- A 114 mm column slides through an upright vacuum bellows. This part keeps the column off the bellows' inner seams, which are 127 mm across.
- Seat: a steel ring at mid-length, 1.5 mm thick, with a 122 mm bore and 0.3 mm chamfers.
- Way in: through a 125 mm flange bore, after all welding. It must also come out that way once the column is removed, but never while the column is in place.
- Motion: 90 mm along the column each way, 10,000 full strokes. The side load is about 8 N if the bellows lies on its side.
- Surroundings: 1e-8 mbar, no lubricant, 20 °C at work and 80 °C in bake-out.
- Gas must pass between the two halves of the bellows even with the column in.
- One for each bellows, 200 a year.

Running dry in vacuum at a few newtons suits PTFE, turned from tube without coolant. A 115 mm bore gives the column 1 mm of play, and 1 mm chamfers lead it in from either end.

The outside is 124.8 mm, to pass the flange. A 1.6 mm groove with a 122 mm root holds the steel seat, with 1.4 mm of catch on both sides. To get in, the ring must close by π × 2.8 = 8.8 mm, so it is split by 9.5 mm, and a 2.5 mm cone on the leading end does the closing. With the column in, only π × 1 = 3.1 mm of closing is possible, so it stays put. The split also takes about 2.6 mm of growth at 80 °C.

Six reliefs, 2 mm deep, are milled in the bore, with the split running through one; gas passes there. They leave 1.5 mm of wall behind the groove.

The model, in CadQuery:

```python
"""Guide ring. A split ring. The groove's middle lies on z = 0, with the shoulder above it and the barb below."""

import cadquery as cq

BORE = 125  # DN125
CARRIER_ID, CARRIER_T = 122, 1.5
GUIDE_ID, GUIDE_H = 115, 9  # slides on the host's column
GUIDE_OD = BORE - 0.2  # passes the flange after all welding
GUIDE_CHAMFER = 1  # leads the column in from either end
RELIEFS = 6
RELIEF_D = 16
RELIEF_DEPTH = 2
SPLIT = 9.5  # through the first relief: the ring closes to pass the carrier, and grows 2.6 into it at 80 C
GROOVE_W = CARRIER_T + 0.1  # its root lies against the carrier's bore
LEAD_L = 2.5  # the cone that closes the ring as it is pushed in
RELIEF_AT = (GUIDE_ID - RELIEF_D) / 2 + RELIEF_DEPTH

flank, end = GROOVE_W / 2, GUIDE_H / 2
section = [
    (GUIDE_ID / 2, GUIDE_CHAMFER - end),
    (GUIDE_ID / 2 + GUIDE_CHAMFER, -end),
    (CARRIER_ID / 2, -end),
    (GUIDE_OD / 2, LEAD_L - end),
    (GUIDE_OD / 2, -flank),
    (CARRIER_ID / 2, -flank),
    (CARRIER_ID / 2, flank),
    (GUIDE_OD / 2, flank),
    (GUIDE_OD / 2, end),
    (GUIDE_ID / 2 + GUIDE_CHAMFER, end),
    (GUIDE_ID / 2, end - GUIDE_CHAMFER),
]
ring = (
    cq.Workplane("XZ")
    .polyline(section)
    .close()
    .revolve(360, (0, 0), (0, 1))
    .copyWorkplane(cq.Workplane("XY"))
    .polarArray(RELIEF_AT, 0, 360, RELIEFS)
    .circle(RELIEF_D / 2)
    .cutThruAll()
    .cut(cq.Workplane("XY").box(GUIDE_OD, SPLIT, GUIDE_H, centered=(False, True, True)))
)

result = ring
```
